Please design the cover for a wall-hung electronics box on a bench pump. The service engineer takes it off to adjust the timer; otherwise it only keeps splashes and fingers away from a 24 V circuit.

Datum: centre of the box's open rim, z outward. The rim is 114 x 74 mm with 5 mm corner radii and a 2.5 mm wall. At (±52, ±32) the box has posts, 8 mm across, with holes for 2.9 x 13 tapping screws, whose heads are 5.5 mm wide and 2.4 mm high. The holes are 13 mm deep. The lid is the outermost point on that side of the pump and gets brushed against, so nothing should catch. It may add 12 mm at most. It is wiped with ethanol and sees rooms up to 40 °C. Quantity: 3,000 a year.

Because people brush past it, the lid has a gently crowned face, 7 mm high in the middle and 4 mm at its two short ends, with no edge standing over the box's outline. It is moulded in flame-retardant PC-ABS and hollowed from behind to a 2.5 mm wall.

The screw heads must not stand out either. Each corner is cut down to a flat seat 2 mm above the rim. A head 2.4 mm high then ends at 4.4 mm, about level with the crown at that place. The screw reaches 11 mm into its post and does not touch the bottom of the 13 mm hole.

Behind each seat the plastic is left solid over 11 mm, so the screw clamps lid and post face to face. The holes are 3.2 mm wide.

The part in CadQuery (millimetres):

```python
"""Timer lid."""

from math import radians, tan
import cadquery as cq

box_size = (114, 74)
box_wall = 2.5
lid_edge = 4
lid_crown = 7
lid_screw = (52, 32)


def four(x, y):
    return [(i * x, j * y) for j in (-1, 1) for i in (-1, 1)]


crown_radius = lambda span, rise: (span**2 / 4 + rise**2) / (2 * rise)
lid_r = crown_radius(box_size[0], lid_crown - lid_edge)


def turned(*points):
    """A solid of revolution about z, from (r, z) corners."""
    return cq.Workplane("XZ").polyline(points).close().revolve(360, (0, 0, 0), (0, 1, 0))


def pin(d, z0, z1, draft=1):
    """A round pin of d at z0 that narrows toward z1."""
    return turned((0, z0), (d / 2, z0), (d / 2 - abs(z1 - z0) * tan(radians(draft)), z1), (0, z1))


def slab(size, r, z0, z1, draft=0):
    """A rounded rectangle at z0 that narrows toward z1."""
    outline = cq.Sketch().rect(*size).vertices().fillet(r)
    return cq.Workplane("XY", origin=(0, 0, z0)).placeSketch(outline).extrude(z1 - z0, taper=draft)


def crowned(radius, top):
    """All that lies under a face that is curved about y."""
    return cq.Workplane("XZ", origin=(0, 100, top - radius)).circle(radius).extrude(200)


def lid_room():
    pins = cq.Workplane("XY").pushPoints(four(*lid_screw)).eachpoint(pin(11, lid_crown, 0))
    return (
        slab([v - 2 * box_wall for v in box_size], 2.5, 0, lid_crown, 1)
        .intersect(crowned(lid_r - box_wall, lid_crown - box_wall))
        .cut(pins)
    )


screw_holes = cq.Workplane("XY").pushPoints(four(*lid_screw)).circle(3.2 / 2).extrude(lid_crown + 1)
corner_pockets = (
    cq.Workplane("XY")
    .pushPoints(four(lid_screw[0] + 3.5, lid_screw[1] + 3.5))
    .eachpoint(slab((14, 14), 3.5, lid_crown, 2, 1))
)

result = (
    slab(box_size, 5, 0, lid_crown + 1, 1)
    .intersect(crowned(lid_r, lid_crown))
    .cut(lid_room())
    .cut(screw_holes)
    .cut(corner_pockets)
)
```
